An air cylinder above a machine spindle pushes down to free the tool, and its bracket is pushed up in return. This part is the bracket's upright plate. Heights are from the foot of the vertical slide it is screwed to, and x is from the spindle's axis.
- The slide has M10 threads at x = ±44, heights 374 and 408 mm.
- A shelf 25 mm thick and 128 mm wide is welded to the plate's front, its top at 452 mm.
- The cylinder pulls the shelf up with 17.6 kN at 6 bar, 104.5 mm in front of the slide's face.
- A belt cover ends at 356 mm and a mast begins at 512 mm. A water block stands at x = 66.
- The cylinder's body begins 47 mm in front of the slide.
- Some mist under the cover; 60 a year.

The upward pull wants to tip the bracket backward at the top: 17.6 kN x 104.5 mm = 1,840 N m. So the plate runs on above the shelf, up to 505 mm. That 53 mm heel bears on the slide, while the screws below take the tension. With levers of 131 and 97 mm, the lower pair carries about 4.5 kN each, which is easy for M10.

The heel is the weakest place. Some 16 kN at its tip bends it with 840 N m, and a section 128 mm wide and 25 mm thick has 13,300 mm³: 63 MPa in S235.

The upward force itself is held by friction. At a coefficient of 0.15 each screw needs 29 kN of preload. That is about the limit of grade 8.8, so I ask for 12.9 and a torque wrench.

The plate is a rectangle, 128 x 145 mm, laser-cut and drilled 11 mm in a jig, then painted after welding. Its back, the seats under the four screw heads and the slide's face behind the plate are masked and stay bare. At 29 kN the screws stretch by only some 0.08 mm, and paint that creeps under them would soon use that up and let the bracket slip.

The part in build123d (millimetres):

```python
"""Cylinder back. Its heel, above the shelf, bears on the slide when the cylinder pushes."""

from build123d import *

BACK = (0, 1, 0)
SIDES = (-1, 1)
CLEAR = {3: 3.4, 4: 4.5, 5: 5.5, 6: 6.6, 8: 9, 10: 11, 12: 13.5, 16: 17.5}
BRACKET_T = 25
BRACKET_W = 128
BRACKET_HS = (360, 505)
BRACKET_BOLTS = [(s * 44, h) for s in SIDES for h in (374, 408)]


def facing(way, points):
    """A place at each point, with its z axis along way."""
    return [Plane(p, z_dir=way).location for p in points]


def block(x0, x1, y0, y1, z0, z1, mode=Mode.ADD):
    with Locations(((x0 + x1) / 2, (y0 + y1) / 2, (z0 + z1) / 2)):
        Box(abs(x1 - x0), abs(y1 - y0), abs(z1 - z0), mode=mode)


def sink(profile, way, points):
    """Holes of a turned profile (radius, depth), entered from way."""
    outline = [(0, 0, 0), *((r, 0, -depth) for r, depth in profile)]
    outline += [(0, 0, outline[-1][2])] * (outline[-1][0] > 0)
    with Locations(*facing(way, points)):
        add(Solid.revolve(Face(Wire.make_polygon(outline)), 360, Axis.Z), mode=Mode.SUBTRACT)


def drill(d, depth, way, points):
    sink([(d / 2, 0), (d / 2, depth)], way, points)


with BuildPart() as back:
    block(-BRACKET_W / 2, BRACKET_W / 2, -BRACKET_T, 0, *BRACKET_HS)
    drill(CLEAR[10], BRACKET_T, BACK, [(x, 0, h) for x, h in BRACKET_BOLTS])

result = back.part
```
